Each bookcase stands on four splayed legs, which the customer screws on by hand; that makes 4,000 a year. The upper end clamps against a flat steel seat, 48 mm across, whose centre is 181.4 mm above the floor and whose axis leans 13° from the vertical; an M8 hanger bolt, with 48 mm of wood thread in the leg, runs into the tapped seat. At the lower end a domed nylon glide, 22 mm across and 6 thick with an 18 mm dome radius, is knocked in by a ribbed stem 5.1 mm thick and 12 long, and it must touch the floor at any turn of the leg. A leg carries up to 450 N, and 150 N sideways when the bookcase is pushed and a foot catches.

Because the leg stops at whatever turn clamps it, it has to be round, with its top face square to the bolt. It is turned from oak on a lathe.

The dome's centre is 18 mm above the floor at any turn, so the length is (181.4 − 18) / cos 13° + 18 − 6 = 179.7 mm.

The top is 43 mm across, nearly as wide as the seat, because this face takes the bending. The sideways push gives 150 × 181 = 27.2 Nm and the leaning load about 17 Nm. Together they stress the top by about 6 MPa, which is little for oak. From there a plain taper runs to 27 mm at the foot. With its edge rounded to 2 mm, the foot keeps a 23 mm flat for the glide.

The bolt's pilot hole is 6 mm in diameter and 52 deep, 4 mm more than the thread. The glide's hole is 5 mm in diameter and 14 deep, so the stem grips by 0.1 mm.

The part in CadQuery (millimetres):

```python
"""Leg."""

from math import cos, radians
import cadquery as cq

WIDTH = 720
HEIGHT = 930
UNDERSIDE = HEIGHT - WIDTH
LEG_TOP, LEG_FOOT, FOOT_R, SPLAY = 43, 27, 2, 13
BATTEN_T = 15
GLIDE_T = 6
DOME_R = 18
STEM_HOLE = 5
STEM_BORE = 14
BOSS_H = 14
BOLT_IN = 48
LEG_PILOT, LEG_BORE = 6, BOLT_IN + 4
LEG_L = round((UNDERSIDE - BATTEN_T - DOME_R) / cos(radians(SPLAY)) + DOME_R - GLIDE_T - BOSS_H, 1)


def make_taper(near_d, far_d, length, radius, pilot, depth):
    """A turned cone that hangs from its seat at z = 0, with a pilot hole and a rounded far end."""
    return (
        cq.Workplane("XZ")
        .polyline([(0, 0), (0, -length), (far_d / 2, -length), (near_d / 2, 0)])
        .close()
        .revolve(360, (0, 0, 0), (0, 1, 0))
        .faces("<Z")
        .edges()
        .fillet(radius)
        .faces(">Z")
        .workplane(origin=(0, 0, 0))
        .hole(pilot, depth)
    )


leg = (
    make_taper(LEG_TOP, LEG_FOOT, LEG_L, FOOT_R, LEG_PILOT, LEG_BORE)
    .faces("<Z")
    .workplane(origin=(0, 0, -LEG_L))
    .hole(STEM_HOLE, STEM_BORE)
)

result = leg
```
